A drone's tether is clamped under its belly, against the underside of a metal bar. Design the clamp's lower half, with the tether's exit. Datum: the clamp's centre on the bar's lower face, 32 mm above the floor. The bar's clamping area is 26 mm wide and 30 mm long. Along it runs a slot 4.5 mm wide and 3.3 mm deep, with three round hollows, 4.4 mm across and 0.7 mm deeper, at 9 mm pitch. M3 threads for thumb screws are 8.5 mm to each side. Ahead of the clamp the belly is 6 mm above the bar's lower face. The tether is 3.5 mm thick, 4 mm over its sleeve. It leaves forward, then hangs down or trails sideways or straight aft, with up to 60 N. In the exit its centreline may not bend tighter than 14 mm. It must come out without threading. 50 a year.

To trail straight aft, the tether has to turn through 180 degrees, so the exit is a bell mouth whose lip curls right back. A lip radius of 12.5 mm bends the centreline at 14.25 mm. The bell's rim is 27 mm from the tether's axis and clears the floor by 6.6 mm. Its top is cut off 0.25 mm below the belly.

A hollow curled shape like this suits sintering, in PA12. The lip's shell is 5 mm thick, and a 3 mm gusset props it against the clamp plate.

The sleeved tether stands 0.7 mm proud of the slot. The 5 mm plate squeezes it, and three ribs, 0.7 mm high, press it into the hollows. The grip has to be tested at 60 N.

A downward pull at the lip loads each thumb screw with about 85 N. A 4.2 mm gap in the bell's upper side lets the tether be laid in sideways.

The part in FreeCAD (millimetres):

```python
"""Anchor cap. Its bell mouth flares through 180 degrees: down, sideways or straight aft, the tether bends on no less than four diameters. Two thumb screws free it.

Drawn upside down: z runs down from the bar's lower face, and y runs forward, though the program calls that way ASTERN. The clamp's centre, the brief's datum, is at y = 3."""

import FreeCAD as App
import Part
from FreeCAD import Vector

M3_CLEAR = 3.2
PLAY = 0.25
ANCHOR = (104, 12, 6)
CLAMP = (26, 30, 5)
CLAMP_Y = 3
CLAMP_X = 8.5
SLEEVED_D = 4
CLAMP_SLOT = (4.5, 3.3)
WAVE = 0.7
WAVE_PITCH = 9
BELL_R = 12.5
BELL_T = 5
GUSSET_T = 3
ASTERN = Vector(0, 1, 0)
SIDES = (1, -1)


def above(shape, z):
    return shape.common(Part.makeBox(200, 200, 100, Vector(-100, -100, z)))


throat, mouth = SLEEVED_D / 2, Vector(0, CLAMP_Y + CLAMP[1] / 2 + PLAY, -CLAMP_SLOT[1] / 2)
crest, rim = throat + BELL_R, throat + 2 * BELL_R
hollow = above(Part.makeTorus(crest, BELL_R - BELL_T, mouth, ASTERN), CLAMP[2])


def at_mouth(x, y):
    return mouth + Vector(x, y, 0)


profile = Part.Wire([
    Part.Arc(at_mouth(throat, 0), at_mouth(crest, BELL_R), at_mouth(rim, 0)).toShape(),
    Part.Arc(at_mouth(rim, 0), at_mouth(rim - BELL_T / 2, -BELL_T / 2), at_mouth(rim - BELL_T, 0)).toShape(),
    Part.LineSegment(at_mouth(rim - BELL_T, 0), at_mouth(throat, 0)).toShape(),
])
cap = Part.Face(profile).revolve(mouth, ASTERN, 360)
cap = above(cap.cut(hollow), PLAY - ANCHOR[2])

# a gusset props the bell against the clamp
y, z = mouth.y, mouth.z
outline = [
    (CLAMP_Y, CLAMP[2]),
    (y + BELL_R / 2, CLAMP[2]),
    (y + BELL_R - 2, z + crest),
    (y + BELL_R / 2, z + rim - BELL_T),
    (y, z + rim - BELL_T / 2),
]
points = [Vector(-GUSSET_T / 2, py, pz) for py, pz in outline]
gusset = Part.Face(Part.makePolygon(points + points[:1])).extrude(Vector(GUSSET_T, 0, 0))
cap = cap.fuse(gusset).removeSplitter()

# the tether is laid in through this gap
gap = SLEEVED_D + 0.2
cap = cap.cut(Part.makeBox(gap, 2 * BELL_R, ANCHOR[2], mouth - Vector(gap / 2, 0, ANCHOR[2])))

length = CLAMP[1] + 2 * PLAY
plate = Part.makeBox(CLAMP[0], length, CLAMP[2], Vector(-CLAMP[0] / 2, CLAMP_Y - length / 2, 0))
plate = plate.makeFillet(2, [e for e in plate.Edges if e.BoundBox.ZLength > CLAMP[2] / 2])
for s in SIDES:
    plate = plate.cut(Part.makeCylinder(M3_CLEAR / 2, CLAMP[2], Vector(s * CLAMP_X, CLAMP_Y, 0)))

half = CLAMP_SLOT[0] / 2 - PLAY
waves = [
    Part.makeCylinder(1.5, 2 * half, Vector(-half, CLAMP_Y + i * WAVE_PITCH, 1.5 - WAVE), Vector(1, 0, 0))
    for i in (-1, 0, 1)
]
plate = plate.multiFuse(waves).removeSplitter()

result = cap.fuse(plate).removeSplitter()
Part.show(result)
```
